Under a mower's hatch lies the tray for its controls. It also carries the hatch and a stop bar. Datum: the panel's centre, 7 mm above the sealed housing, whose 10 mm sponge ring presses up against the tray.

- Shell opening: from 194 mm ahead to 156 mm behind, 208 mm wide, narrowing to 128 mm in front.
- Shell posts end at height 2.5 mm, 117 mm out, at 50 mm ahead and 80 mm behind.
- Hatch hinge: 115 mm ahead, 29.5 mm high, opening 70°; its spring pushes with 9.5 N.
- Stop bar hinge: 70 mm behind, 16 mm high, turning 6°; two 7 mm springs stand 45 mm out, 138 mm behind.
- Both hinges use 3 mm pins.
- Panel board: 110 x 120 mm, with four keys, a dial on a 6 mm shaft and a 52 x 20 mm display.
- Two stop switches under the bar: their screws stand 55 mm out, 113 mm behind, their seats 7.5 mm high.
- Bezel round the hatch: its four posts end at height 2.5 mm, 40 mm out at 149 mm ahead and 92 mm out at 53 mm behind. A light strip stands on the tray under its front edge.
- Sponge ring: 8 mm broad, 152 mm wide outside, from 99 mm ahead to 97 mm behind. Water must drain outside it.

Rain runs in round the hatch and must not reach the board. 60,000 a year.

Water will get in, so the tray drains and the panel board stands above its floor. The floor is 2.5 mm thick with six 10 mm drains. The panel board sits inside a raised plinth, 122 x 132 mm, whose top is 15.5 mm above the floor.

The plinth has holes for keys, dial and display. The dial's hole has a seat for an O-ring. Leads from the wet side enter through two steps, 8.5 mm above the floor, each with an 11 mm hole for a sealing bung.

ASA suits the sun, and one moulding keeps both hinges in line. Their lugs grow from the floor with 2.92 mm holes that grip the pins; side pins core them. Small posts and ribs stop the bar and the hatch at the ends of their travel.

The hatch's spring would bend its pin, so an angle post stands behind the coil and takes the thrust.

Four ears lie under the shell's posts and take screws from below. A ribbed apron fills the front.

CAD program (build123d, mm):

```python
"""Console. Z is up, +x is the mower's left and the nose points to -y. The origin lies on the ground under the rear axle; the brief's datum is at (0, -165, 230)."""

import math
from build123d import *

THIN = 2.5
CONSOLE_COVE = 1.5
COVE = 1.2
PILOT = {2.9: 2.3, 3.5: 2.8, 4.2: 3.3}  # cored holes for thread-forming screws
CLEAR = {2.9: 3.3, 3: 3.4, 3.5: 4, 4: 4.5, 4.2: 4.7, 6: 6.6}
BOSS = {2.9: 6, 3.5: 7, 4.2: 8.4}
SMALL_PLUG_HOLE = 11
OPENING = [(64, -359, 32), (103, -258, 260), (104, -9, 22)]
HATCH_END = -63.5
BEZEL_PLAN = [(64, -332, 42), (100, -250, 200), (102, HATCH_END, 2)]
BAR_PLAN = [(100, -62.5, 3), (99, -13, 19)]
BEZEL_Z, BAR_Z, CONSOLE_Z, PANEL_Z = 250, 242, 230, 248
CONSOLE_TOP = CONSOLE_Z + THIN
COMB_PITCH = 4
COMB_RIBS = 45
HATCH_HINGE, HATCH_LUG, HATCH_SWING, HATCH_REST = (-280, 259.5), 27, 70, (62, -84, 260)
HATCH_RIB, HATCH_HEEL = 35.2, [(-13, -2), (-2, -6)]  # the ribs' front edges, from the hinge, meet the stops
PIN_SEAT = 2.92
BAR_HINGE, BAR_LUG, BAR_SWING, BAR_NOSE = (-95, 246), 92, 6, -120  # the bar's arms reach forward under the bezel
BAR_SPRINGS, BAR_MAGNETS = (45, -27), (70, -52, 246.3)
CONSOLE_EARS = [(117, -215), (117, -85)]
CONSOLE_DRAINS, DRAIN_D = [(0, -30), (0, -308), (82, -225), (-82, -225), (86, -72), (-86, -72)], 10
CONSOLE_BUNGS, BUNG_Z = [(0, -90), (-12, -240)], 241  # leads enter the plinth here, clear of standing water
BEZEL_POSTS = [(40, -314), (92, -112)]
PANEL_AT, PANEL_SIZE, PANEL_BOARD_Z = (0, -165), (110, 120), 236
PANEL_SCREWS = [(48, 53), (-48, 53), (48, -53), (-48, -53), (0, 53), (0, 19)]
DIAL_AT, DISPLAY_AT, KEYS_Y, KEYS_X = (0, -5), (0, -41), 36, (-33, -11, 11, 33)  # from the panel's middle
DIAL_GLAND = (8.4, 1.8)
COIL_R = 3.2
COIL_WIRE = 1.4
COIL_X = 4
CRADLE_T, CRADLE_W, CRADLE_FOOT, CRADLE_TOP = 2.6, 6.5, 20, 261  # the post behind its coil: wall, width, length of its foot, and top
HALL_REACH = 15
STOP_HALLS = [(side * (BAR_MAGNETS[0] - HALL_REACH), BAR_MAGNETS[1], 237.5, 90 - side * 90) for side in (1, -1)]


def tan(degrees):
    return math.tan(math.radians(degrees))


def both(half):
    """A left half and its mirror image, as one outline."""
    return [*half, *((-x, *rest) for x, *rest in reversed(half) if x)]


def pairs(places):
    """Each place on the left, and its twin on the right."""
    return [(side * x, *rest) for x, *rest in places for side in (1, -1)]


def rect(x0, x1, y0, y1, r=0):
    return [(x0, y0, r), (x1, y0, r), (x1, y1, r), (x0, y1, r)]


def centred(w, h, r=0, x=0, y=0):
    return rect(x - w / 2, x + w / 2, y - h / 2, y + h / 2, r)


def outline(corners, inset=0, level=0, plane=Plane.XY):
    """A closed wire through corners (u, v, radius), moved inward by inset."""
    points = [Vector(c[0], c[1], level) for c in corners]
    sense = math.copysign(1, sum(a.cross(b).Z for a, b in zip(points, points[1:] + points[:1])))
    arcs = []
    for k, (point, corner) in enumerate(zip(points, corners)):
        a, b = (point - points[k - 1]).normalized(), (points[(k + 1) % len(points)] - point).normalized()
        turn = math.atan2(a.cross(b).Z, a.dot(b))
        point += Vector(-a.Y - b.Y, a.X + b.X) * (sense * inset / (1 + a.dot(b)))
        r = max(corner[2] - inset * sense * math.copysign(1, turn), 0.25) if len(corner) > 2 and corner[2] else 0
        reach = r * math.tan(abs(turn) / 2)
        arcs.append([point - a * reach, point + (b - a).normalized() * r * (1 / math.cos(turn / 2) - 1), point + b * reach] if r else [point])
    edges = []
    for arc, after in zip(arcs, arcs[1:] + arcs[:1]):
        arc, start = [plane.from_local_coords(p) for p in arc], plane.from_local_coords(after[0])
        edges += [Edge.make_three_point_arc(*arc), Edge.make_line(arc[2], start)] if len(arc) > 1 else [Edge.make_line(arc[0], start)]
    return Wire(edges)


def sketch(corners, level=0, plane=Plane.XY, inset=0):
    return Face(outline(corners, inset, level, plane))


def pad(corners, z0, z1, draft=1, inset=0, plane=Plane.XY):
    """An outline carried from z0 to z1, narrowing by its draft."""
    if not draft:
        return Solid.extrude(sketch(corners, z0, plane, inset), plane.z_dir * (z1 - z0))
    return Solid.make_loft([outline(corners, inset, z0, plane), outline(corners, inset + abs(z1 - z0) * tan(draft), z1, plane)], ruled=True)


def across(corners, reach=300, inset=0):
    """A side outline (y, z) carried right across the mower."""
    return pad(corners, -reach, reach, 0, inset, Plane.YZ)


def peg(x, y, d, z0, z1, draft=0, plane=Plane.XY):
    """A round post or hole, d across at z0."""
    foot = Plane(plane.from_local_coords((x, y, z0)), z_dir=plane.z_dir * math.copysign(1, z1 - z0))
    return Solid.make_cone(d / 2, d / 2 - abs(z1 - z0) * tan(draft), abs(z1 - z0), foot) if draft else Solid.make_cylinder(d / 2, abs(z1 - z0), foot)


def boss(x, y, size, root, top):
    """A screw boss with its nominal diameter at the top."""
    return peg(x, y, BOSS[size] + 2 * abs(top - root) * tan(0.6), root, top, 0.6)


def pilot(x, y, size, mouth, end):
    """The cored hole for a thread-forming screw."""
    return peg(x, y, PILOT[size] + 0.1, mouth, end, 0.6)


def eased(body, radius, way=1):
    """The body with the edges of its top face rounded, or with way -1 those of its bottom."""
    solid = body.solids()[0]
    return solid.fillet(radius, max(solid.faces(), key=lambda face: way * face.center().Z).edges())


def creases(body, inside=True):
    """The sharp edges of a body: its inside corners, or its outside ones."""
    sides, found = {}, ShapeList()
    for face in body.faces():
        for edge in face.edges():
            sides.setdefault(edge, []).append((face.normal_at(edge @ 0.5), edge % 0.5))
    for edge, ((one, way), *others) in sides.items():
        if others and one.get_angle(others[0][0]) > 30 and (one.cross(others[0][0]).dot(way) < 0) == inside:
            found.append(edge)
    return found


def common(a, b):
    return Compound(a.intersect(b).solids())


def comb():
    """The ribbed apron ahead of the light strip."""
    fins = [pad(rect(x - 0.9, x + 0.9, -365, -240), CONSOLE_TOP - 1, BEZEL_Z, 0.8) for x in ((k - COMB_RIBS // 2) * COMB_PITCH for k in range(COMB_RIBS))]
    zone = pad(both(OPENING), CONSOLE_Z, BEZEL_Z + 1, 1, 1.3).cut(pad(both(BEZEL_PLAN), BEZEL_Z + 2, CONSOLE_Z - 1, 6, 0.4))
    return common(Compound(fins), zone)


def spring_cradle():
    """An angle post at the free end of the hatch's pin: its back takes the spring's thrust off the pin, and its cheek keeps the coil on."""
    (y, _), x, root = HATCH_HINGE, COIL_X - 2, CONSOLE_Z + 1
    face = y + COIL_R + COIL_WIRE / 2 - 0.25
    side = across([(face - 2, root), (y + CRADLE_FOOT, root), (face + CRADLE_T + 1, CRADLE_TOP), (face - 1.6, CRADLE_TOP)])
    return [common(side, pad(centred(CRADLE_T, 3 * CRADLE_FOOT, 0, x, y), root, CRADLE_TOP + 1, 0.6)), pad(rect(x, x + CRADLE_W, face, face + CRADLE_T), root, CRADLE_TOP, 0.6)]


(px, py), (w, h), (hy, hz), (by, bz) = PANEL_AT, PANEL_SIZE, HATCH_HINGE, BAR_HINGE
plinth, board_top, screws = centred(w + 12, h + 12, 8, px, py), PANEL_BOARD_Z + 1.6, [(px + x, py + y) for x, y in PANEL_SCREWS]
dial, steps = (px + DIAL_AT[0], py + DIAL_AT[1]), [centred(22, 30, 5, x, y + math.copysign(4, py - y)) for x, y in CONSOLE_BUNGS]
pressed = lambda y: bz - (bz - BAR_Z) * math.cos(math.radians(BAR_SWING)) - (y - by) * math.sin(math.radians(BAR_SWING))  # the bar's lower edge
lug = lambda y, z, back: [(y - 5.5, CONSOLE_Z + 1), (y + back, CONSOLE_Z + 1), (y + 3.1, z + 3.1, 3), (y - 3.1, z + 3.1, 3)]
with BuildPart() as console:
    add(pad(both(OPENING), CONSOLE_Z, BEZEL_Z, 1, 0.5))
    add(pad(both(OPENING), BEZEL_Z + 1, CONSOLE_TOP, 1, 2.3), mode=Mode.SUBTRACT)
    add([eased(pad(plinth, CONSOLE_TOP - 1, PANEL_Z, 2), COVE + THIN)] + [pad(step, CONSOLE_TOP - 1, BUNG_Z, 2) for step in steps])
    fillet(creases(console.part), CONSOLE_COVE)
    add(comb())
    add(across([(-370, 236.5), (-200, 252), (-200, 260), (-370, 260)]), mode=Mode.SUBTRACT)
    add([pad(centred(26, 16, 7, x - math.copysign(5, x), y), CONSOLE_Z, CONSOLE_TOP) for x, y in pairs(CONSOLE_EARS)] + [peg(*dial, DIAL_GLAND[0] + 3.6, PANEL_Z - 1, PANEL_Z + 0.7, 2)])
    add([eased(pad(plan, CONSOLE_Z, top - THIN, 2, THIN), COVE) for plan, top in [(plinth, PANEL_Z), *((step, BUNG_Z) for step in steps)]], mode=Mode.SUBTRACT)
    add([boss(x, y, 2.9, PANEL_Z - 1, board_top) for x, y in screws] + [boss(x, y, 2.9, CONSOLE_Z + 1, z) for x, y, z, _ in STOP_HALLS])
    add([common(across(lug(y, z, back)), pad(centred(4.4, 36, 0, side * x, y), CONSOLE_Z, z + 5, 0.6)) for side in (1, -1) for x, y, z, back in ((HATCH_LUG + 4, hy, hz, 14), (BAR_LUG + 2.4, by, bz, 5.5))])
    add([peg(x, y, 4.4, CONSOLE_Z + 1, CONSOLE_TOP + 7, 2) for x, y in pairs([BAR_SPRINGS])] + [pad(centred(7.4, 2.4, 0, side * (BAR_LUG + 6.7), BAR_NOSE + 2), CONSOLE_Z + 1, BAR_Z) for side in (1, -1)])
    add([pad(centred(2.4, 7, 0, x, y - 1), CONSOLE_Z + 1, pressed(y)) for x, y in pairs([(40, BAR_PLAN[0][1] + THIN), (62, BAR_PLAN[1][1])])])
    tip, root = (Vector(hy, hz) + Vector(corner).rotate(Axis.Z, HATCH_SWING) for corner in HATCH_HEEL)
    low, high = tip - (root - tip) * 0.05, tip + (root - tip) * 0.3
    stop = across([(low.X - 0.3, CONSOLE_Z + 1), (high.X + 0.3, CONSOLE_Z + 1), (high.X, high.Y), (low.X, low.Y)])
    gusset = across([(low.X, CONSOLE_Z + 1), (hy + 12, CONSOLE_Z + 1), (high.X, low.Y - 1), (low.X + 0.5, low.Y - 1)])
    add([common(shape, pad(centred(w, 40, 0, side * x, hy), CONSOLE_Z, hz, 0.6)) for side in (1, -1) for shape, x, w in ((stop, HATCH_RIB + 0.5, 9), (gusset, HATCH_RIB + 4.2, 2.4))])
    add([pad(centred(9, 3, 0, x, y), CONSOLE_Z + 1, z - 0.8) for x, y, z in pairs([HATCH_REST])])
    add(pad(centred(8, 2.4, 0, COIL_X, hy - COIL_R - COIL_WIRE / 2 - 1.1), CONSOLE_Z + 1, 241))
    add(spring_cradle())
    add([peg(x, y, CLEAR[3.5], CONSOLE_Z, CONSOLE_TOP) for x, y in pairs(CONSOLE_EARS + BEZEL_POSTS)]
        + [pilot(x, y, 2.9, board_top, PANEL_Z - 1.5) for x, y in screws] + [pilot(x, y, 2.9, z, CONSOLE_Z + 0.9) for x, y, z, _ in STOP_HALLS]
        + [peg(px + x, py + KEYS_Y, 12.6, PANEL_Z - THIN, PANEL_Z) for x in KEYS_X] + [peg(*dial, 7.4, PANEL_Z - THIN, PANEL_Z), peg(*dial, DIAL_GLAND[0], PANEL_Z - DIAL_GLAND[1], PANEL_Z + 1)]
        + [pad(centred(52, 20, 2, px + DISPLAY_AT[0], py + DISPLAY_AT[1]), PANEL_Z - THIN, PANEL_Z, 0)]
        + [peg(x, y, DRAIN_D, CONSOLE_Z, CONSOLE_TOP) for x, y in CONSOLE_DRAINS] + [peg(x, y, SMALL_PLUG_HOLE, BUNG_Z - THIN, BUNG_Z) for x, y in CONSOLE_BUNGS], mode=Mode.SUBTRACT)
    add([peg(hy, hz, PIN_SEAT, -40, 40, plane=Plane.YZ), peg(by, bz, PIN_SEAT, -110, 110, plane=Plane.YZ)], mode=Mode.SUBTRACT)

result = console.part
```
